A prosthetic wrist is turned by hand and must then stand without play. A notched wheel turns with the hand; this part locks it to the forearm.

Datum: wheel axis; v upward, toward the push button.
- Wheel: radius 11.3, 3 mm thick. The notch in use points straight down, 2.4 wide at the rim and 1.8 deep, each flank tapering inward by 6 degrees.
- Housing pocket: 27.24 wide, v=−15.7 to 15.8, 3.2 deep. A way 6.3 wide leads up from it.
- A 3 mm coil spring pushes up from below, on the centre line.
- The button sits at v=24.2. Its tongue, 2.1 wide and 3 long, points down.
- Pressing the button by 2 mm frees the wheel.
- Holds 2 N m, from 2 kg held 100 mm off the axis. Greased; 120 a year.

The button is above the wheel and the working notch below it, so the slide is a frame round the wheel: pushing the top moves the tooth at the bottom out of its notch. The opening is 23.2 mm wide, 0.3 mm clear of the wheel on each side.

The tooth has the notch's own 6 degree taper but fills only 1.4 of its 1.8 mm depth. It therefore wedges on its flanks before it can touch bottom, and takes up wear. A 2 mm push carries it 0.6 mm clear of the rim.

At 2 N m the tooth carries about 2 / 0.0106 = 190 N, or 45 MPa on its flank. The load is mild, but the wedge rubs at every setting, so it is stainless 420, hardened.

The flat outline is laser-cut from 3 mm sheet. Only the two outer flanks are ground after hardening, to 0.04 mm of play in the pocket, because any play there shows at the hand. A slot in the stem takes the button's tongue.

The part in FreeCAD (millimetres):

```python
"""Lock slide."""

import math
import FreeCAD as App
import Part
from FreeCAD import Vector

INDEX_T = 3
INDEX_R = 11.3
NOTCH_W = 2.4
NOTCH_DEPTH = 1.8
NOTCH_TAPER = 6
TAKE_UP = 0.4
SLIDE_HALF = 13.6
SLIDE_TRAVEL = 2
SLIDE_TOP = 15.4
SLIDE_END = 24.2
SLIDE_FOOT = -13.7


def outline(corners):
    """A face in the XY plane from corners (x, y) or (x, y, radius)."""
    points, ends = [Vector(c[0], c[1], 0) for c in corners], []
    for k, (c, p) in enumerate(zip(corners, points)):
        u, v = (points[k - 1] - p).normalize(), (points[(k + 1) % len(points)] - p).normalize()
        if len(c) < 3:
            ends.append((p, None, p))
            continue
        half = u.getAngle(v) / 2
        ends.append((p + u * (c[2] / math.tan(half)), p + (u + v).normalize() * (c[2] * (1 / math.sin(half) - 1)), p + v * (c[2] / math.tan(half))))
    edges = []
    for k, (a, mid, b) in enumerate(ends):
        if mid is not None:
            edges.append(Part.Arc(a, mid, b).toShape())
        edges.append(Part.LineSegment(b, ends[(k + 1) % len(ends)][0]).toShape())
    return Part.Face(Part.Wire(edges))


def notch(depth, beyond):
    """The lowest notch of the index wheel, from so far inside its rim to so far outside."""
    side = [(NOTCH_W / 2 + out * math.tan(math.radians(NOTCH_TAPER)), -INDEX_R - out) for out in (-depth, beyond)]
    return outline(side + [(-y, z) for y, z in side[::-1]])


def slot(radius, low, high):
    """An upright slot between end centres at low and high on the Y axis."""
    return Part.Face(Part.Wire([
        Part.Arc(Vector(-radius, low, 0), Vector(0, low - radius, 0), Vector(radius, low, 0)).toShape(),
        Part.LineSegment(Vector(radius, low, 0), Vector(radius, high, 0)).toShape(),
        Part.Arc(Vector(radius, high, 0), Vector(0, high + radius, 0), Vector(-radius, high, 0)).toShape(),
        Part.LineSegment(Vector(-radius, high, 0), Vector(-radius, low, 0)).toShape(),
    ]))


def slide():
    """A frame round the index wheel; pushing its stem takes the tooth out of the notch."""
    side = [(5, SLIDE_FOOT, 2), (SLIDE_HALF, -7.5, 2), (SLIDE_HALF, 8.5, 2), (7, SLIDE_TOP, 2), (3, SLIDE_TOP), (3, SLIDE_END), (1.1, SLIDE_END), (1.1, SLIDE_END - 3.2)]
    up = Vector(0, 0, INDEX_T)
    frame = outline(side + [(-y, z, *r) for y, z, *r in side[::-1]]).extrude(up)
    opening = slot(INDEX_R + 0.3, -TAKE_UP / 2, SLIDE_TRAVEL).extrude(up)
    tooth = notch(NOTCH_DEPTH - TAKE_UP, 1).extrude(up)
    return frame.cut(opening).fuse(tooth).removeSplitter()


result = slide()
Part.show(result)
```
